- Each rotor of a 48 g caged quadcopter has one below it. It guards the blades, carries motor and rotor, and stands on the floor through a soft foot.
- Datum: rotor axis, x outward, heights from the floor.
- Upper ring: joint at 30.3, radii 30.4 to 32.6. Its pegs sit at 30.55 radius: 0.95 pilot holes at ±37.5°, 1.25 locating holes 2.6 deep at ±105°.
- Frame strut: comes from −x; its eye sits on top at x −13.2, height 21.0, with a 3.0 spigot down to 18.1, drilled for a 1.4 screw.
- Frame arms: beside the guard's ring, below the joint. They leave it a radius of 32.75 up to ±112.4° and 31.55 from there to ±138.4°, where the frame itself closes the ring.
- Motor: 7 x 16, axis at x −5.7, top at 20.0, leads out below toward −x.
- Bushes: 2.5 x 2, on the axis, tops at 21.2 and 14.8.
- Gear above 21.2; blades above 24.8, 27 radius.
- Foot: plug below the motor, with four keys 1.4 wide at 45° to x.
- A 0.5 m fall brings up to 0.24 J. 800,000 a year.

Gear mesh decides this part. Motor cup and bearing tube stand on one plate in one mould, so the 5.7 mm between their axes comes from steel and not from assembly.

The material is PA6, injection moulded. Seven bowed ribs run from the plate to the ring, and the strut fills the eighth place. Their section is oval, so the mould parts through its middle. They are 0.9 mm wide and 1.8 mm deep in the bow, and 1.25 x 2.0 mm at the hub, where a knock on the foot bends them most.

The motor is pushed up against a lip. Its seat is 6.92 mm, and three ribs along the whole motor grip it by 0.12 mm. The bore only narrows upward, so the core draws straight down. One slot lets the leads out and four take the foot's keys.

Two screws and two pins meet the ring, and a third screw holds the strut. Three screws therefore free the guard. The fall is to be tested.

The model, in CadQuery:

```python
"""Lower guard."""

import math
import cadquery as cq

SPLIT = 30.3                      # joint between the upper frame and all that lies below it
DRAFT, SLIGHT_DRAFT = 1.0, 0.55   # degrees
LEAD_IN = 0.3
CLEAR_D = 1.6
HEAD_ROOM_D = 3.2
BOSS_D = 3.0
SPIGOT_PLAY = 0.2
RING_CLEAR_D = 1.35
RING_IN = 30.4
RING_OUT = 32.6
PEG_AT = 30.55
PEG_D = 2.5
SCREW_PEGS, PIN_PEGS = (-37.5, 37.5), (-105, 105)         # from the outward diagonal
PEG_ANGLES = SCREW_PEGS + PIN_PEGS
PIN_D = 1.1
PIN_H = 2.2
EYE_AT = 13.2
EYE_D = 5.8
EYE_SPIGOT_END, EYE_SEAT = 18.1, 17.0   # the guard's screw comes from below
GUARD_BOTTOM, GUARD_FULL, GUARD_REACH, GUARD_SLIM, RING_SEAT = 28.9, 112, 138, 31.4, 29.4
RIB_ANGLES = range(-135, 136, 45)
RIB_CURVE = [(4, 19.9), (13, 20.4), (20, 21.3), (25, 23.1), (28.4, 25.8), (30.7, 29.7)]   # radius and height
RIB_SECTIONS = [(1.25, 2.0), (1.1, 1.7), (0.95, 1.5), (0.9, 1.7), (0.9, 1.8), (0.9, 1.5)]   # width and depth at even steps
PLATE_TOP, PLATE_T, PLATE_R = 21.0, 1.3, 4.6
EAR_AT, EAR_D, EAR_HOLE_D, EAR_H = 6.1, 3.6, 1.3, 2.6
LUG_AT, LUG_ANGLE, LUG_D = 5.7, 72, 2.4
CUP_D, CUP_BOTTOM, CUP_GRIP_L, CUP_LIP_D = 8.95, 0.8, 3, 6.0
CUP_MOUTH_D = 7.22                # half a degree of draft below the seat
CRUSH_D, CRUSH_GRIP, CRUSH_ANGLES = 0.7, 0.12, (0, 110, 250)   # ribs that grip the motor from end to end
KEY_SLOT_W, KEY_SLOT_TOP, WIRE_SLOT_W, WIRE_SLOT_TOP = 1.4, 7.3, 1.5, 14
EYE_BOSS_D, EYE_BOSS_BOTTOM, EYE_WEB_W = 4.8, 15.5, 1.8
TUBE_D, TUBE_BOTTOM = 4.3, 13.0
MOTOR_D = 7
MOTOR_L = 16
MOTOR_TOP = 20.0
MOTOR_GRIP = 0.08
MOTOR_BOTTOM = MOTOR_TOP - MOTOR_L
MODULE = 0.3
PINION_TEETH = 9
GEAR_TEETH = 29
CENTRES = MODULE * (PINION_TEETH + GEAR_TEETH) / 2
BUSH_D, BUSH_L, BUSH_PROUD, BUSH_GRIP = 2.5, 2, 0.2, 0.06
SHAFT_D = 1.5


def lean(height, angle=DRAFT):
    """How far a drafted wall moves over that height."""
    return height * math.tan(math.radians(angle))


def polar(radius, angle):
    return radius * math.cos(math.radians(angle)), radius * math.sin(math.radians(angle))


def turned(*outline):
    """A solid of revolution about z, through corners (radius, height)."""
    return cq.Workplane("XZ").polyline(outline).close().revolve(360, (0, 0, 0), (0, 1, 0))


def post(d, root, tip, draft=DRAFT):
    """A round boss or core pin, d across at the height root, that tapers to the height tip."""
    return turned((0, root), (d / 2, root), (d / 2 - lean(abs(tip - root), draft), tip), (0, tip))


def bore(d, mouth, floor, lead=LEAD_IN):
    """A straight hole from the height mouth to the height floor, with a lead-in."""
    way = math.copysign(lead, floor - mouth)
    return turned((0, mouth), (d / 2 + lead / 2, mouth), (d / 2, mouth + way), (d / 2, floor), (0, floor))


def pin(d, root, tip, lead=LEAD_IN):
    """A straight pin from the height root to the height tip, with a lead-in."""
    way = math.copysign(lead, tip - root)
    return turned((0, root), (d / 2, root), (d / 2, tip - way), (d / 2 - lead / 2, tip), (0, tip))


def guard_rib():
    """A bowed spoke of oval section, strongest where a knock on the foot bends it most."""
    curve = cq.Workplane("XZ").spline(RIB_CURVE).val()
    sections = []
    for k, (width, depth) in enumerate(RIB_SECTIONS):
        along = k / (len(RIB_SECTIONS) - 1)
        plane = cq.Plane(curve.positionAt(along), (0, 1, 0), curve.tangentAt(along))
        sections.append(cq.Workplane(plane).ellipse(depth / 2, width / 2, rotation_angle=90).val())
    return cq.Workplane(obj=cq.Solid.sweep_multi(sections, curve))


def make_lower_guard():
    plate_bottom, grip_end = PLATE_TOP - PLATE_T, MOTOR_TOP - CUP_GRIP_L

    # Lower band of the ring; it is slimmer where it lies beside an arm
    flank = cq.Edge.makeTangentArc(
        cq.Vector(RING_OUT, 0, SPLIT),
        cq.Vector(-lean(1, 5), 0, -1),
        cq.Vector(RING_OUT - 0.6, 0, GUARD_BOTTOM),
    ).positionAt(0.5)
    band = (
        cq.Workplane("XZ")
        .moveTo(RING_OUT, SPLIT)
        .threePointArc((flank.x, flank.z), (RING_OUT - 0.6, GUARD_BOTTOM))
        .lineTo(RING_IN, GUARD_BOTTOM)
        .lineTo(RING_IN, SPLIT)
        .close()
        .revolve(2 * GUARD_FULL, (0, 0, 0), (0, 1, 0))
        .rotate((0, 0, 0), (0, 0, 1), -GUARD_FULL)
    )
    ends = (
        cq.Workplane("XZ")
        .moveTo(RING_IN, GUARD_BOTTOM)
        .rect(GUARD_SLIM - RING_IN, SPLIT - GUARD_BOTTOM, centered=False)
        .revolve(2 * GUARD_REACH, (0, 0, 0), (0, 1, 0))
        .rotate((0, 0, 0), (0, 0, 1), -GUARD_REACH)
    )
    body = band.union(ends)
    for angle in PEG_ANGLES:
        notch = cq.Workplane(origin=(PEG_AT, 0, RING_SEAT - 1)).box(5, PEG_D + 1.6, 2)
        body = body.cut(notch.rotate((0, 0, 0), (0, 0, 1), angle))
    for angle in PIN_PEGS:
        at = (*polar(PEG_AT, angle), 0)
        body = body.union(pin(PEG_D, SPLIT, GUARD_BOTTOM).translate(at))
        body = body.union(pin(PIN_D, SPLIT, SPLIT + PIN_H).translate(at))
    for angle in SCREW_PEGS:
        at = (*polar(PEG_AT, angle), 0)
        body = body.union(post(PEG_D + 0.1, SPLIT, RING_SEAT).translate(at))
        body = body.cut(cq.Workplane(origin=at).circle(RING_CLEAR_D / 2).extrude(2 * SPLIT))

    # Gear plate with its ears and lugs
    ears = [polar(EAR_AT, a) for a in (-45, 45)]
    cup_r, eye_r = CUP_D / 2 + 0.2, EYE_D / 2
    tangent = 180 - math.degrees(math.acos((cup_r - eye_r) / (EYE_AT - CENTRES)))
    cup_x, cup_y = polar(cup_r, tangent)
    eye_x, eye_y = polar(eye_r, tangent)
    inboard = (
        cq.Workplane(origin=(0, 0, plate_bottom))
        .moveTo(cup_x - CENTRES, cup_y)
        .lineTo(eye_x - EYE_AT, eye_y)
        .threePointArc((-EYE_AT - eye_r, 0), (eye_x - EYE_AT, -eye_y))
        .lineTo(cup_x - CENTRES, -cup_y)
        .threePointArc((-CENTRES + cup_r, 0), (cup_x - CENTRES, cup_y))
        .close()
        .extrude(PLATE_T)
    )
    plate = (
        cq.Workplane(origin=(0, 0, plate_bottom))
        .circle(PLATE_R)
        .extrude(PLATE_T)
        .pushPoints(ears)
        .circle(EAR_D / 2 + 0.1)
        .extrude(PLATE_T)
        .union(inboard)
    )
    for angle in (-LUG_ANGLE, LUG_ANGLE):
        plate = plate.union(
            cq.Workplane(origin=(-CENTRES, 0, PLATE_TOP - EAR_H))
            .moveTo(*polar(LUG_AT / 2, angle))
            .slot2D(LUG_AT + LUG_D, LUG_D, angle)
            .extrude(EAR_H)
        )
    for x, y in ears:
        plate = plate.union(post(EAR_D, plate_bottom, PLATE_TOP - EAR_H).translate((x, y, 0)))
    body = body.union(plate)

    # Motor cup, bearing tube and screw boss
    cup_at, eye_at = (-CENTRES, 0, 0), (-EYE_AT, 0, 0)
    web_tip = EYE_WEB_W / 2 - lean(plate_bottom - EYE_BOSS_BOTTOM)
    web = (
        cq.Workplane("YZ", origin=eye_at)
        .polyline([
            (-EYE_WEB_W / 2, plate_bottom),
            (-web_tip, EYE_BOSS_BOTTOM),
            (web_tip, EYE_BOSS_BOTTOM),
            (EYE_WEB_W / 2, plate_bottom),
        ])
        .close()
        .extrude(EYE_AT - CENTRES)
    )
    body = (
        body
        .union(post(CUP_D, plate_bottom, CUP_BOTTOM, SLIGHT_DRAFT).translate(cup_at))
        .union(post(TUBE_D, plate_bottom, TUBE_BOTTOM))
        .union(post(EYE_BOSS_D, plate_bottom, EYE_BOSS_BOTTOM).translate(eye_at))
        .union(web)
    )
    rib = guard_rib()
    for angle in RIB_ANGLES:
        body = body.union(rib.rotate((0, 0, 0), (0, 0, 1), angle))

    # Seats. The cup's bore and its ribs only narrow upward, so that the core draws straight down
    seat, mouth = (MOTOR_D - MOTOR_GRIP) / 2, CUP_MOUTH_D / 2
    body = body.cut(
        turned(
            (0, CUP_BOTTOM),
            (mouth + LEAD_IN / 2, CUP_BOTTOM),
            (mouth, CUP_BOTTOM + LEAD_IN),
            (seat, grip_end),
            (seat, MOTOR_TOP),
            (CUP_LIP_D / 2, MOTOR_TOP),
            (CUP_LIP_D / 2 + 0.1, PLATE_TOP),
            (0, PLATE_TOP),
        ).translate(cup_at)
    )
    for angle in CRUSH_ANGLES:
        x, y = polar((MOTOR_D - CRUSH_GRIP + CRUSH_D) / 2, angle)
        body = body.union(pin(CRUSH_D, MOTOR_TOP, MOTOR_BOTTOM + 0.1, 0.5).translate((x - CENTRES, y, 0)))
    slots = [(a, KEY_SLOT_W, KEY_SLOT_TOP) for a in range(45, 360, 90)] + [(180, WIRE_SLOT_W, WIRE_SLOT_TOP)]
    for angle, width, top in slots:
        foot = width / 2 + lean(top, SLIGHT_DRAFT)
        plane = cq.Plane(cup_at, (*polar(1, angle + 90), 0), (*polar(1, angle), 0))
        body = body.cut(
            cq.Workplane(plane)
            .polyline([(-foot, 0), (foot, 0), (width / 2, top), (-width / 2, top)])
            .close()
            .extrude(CUP_D / 2 + 0.2)
        )
    body = (
        body
        .cut(bore(BUSH_D - BUSH_GRIP, PLATE_TOP, PLATE_TOP + BUSH_PROUD - BUSH_L))
        .cut(bore(BUSH_D - BUSH_GRIP, TUBE_BOTTOM, TUBE_BOTTOM - BUSH_PROUD + BUSH_L, 0.1))
        .cut(post(SHAFT_D + 0.45, TUBE_BOTTOM, PLATE_TOP, SLIGHT_DRAFT))
        .cut(bore(BOSS_D + SPIGOT_PLAY, PLATE_TOP, EYE_SPIGOT_END - 0.1).translate(eye_at))
        .cut(post(HEAD_ROOM_D, EYE_BOSS_BOTTOM, EYE_SEAT).translate(eye_at))
        .cut(cq.Workplane(origin=eye_at).circle(CLEAR_D / 2).extrude(SPLIT))
    )
    for x, y in ears:
        body = body.cut(post(EAR_HOLE_D, PLATE_TOP, PLATE_TOP - EAR_H + 0.8).translate((x, y, 0)))
    return body


result = make_lower_guard()
```
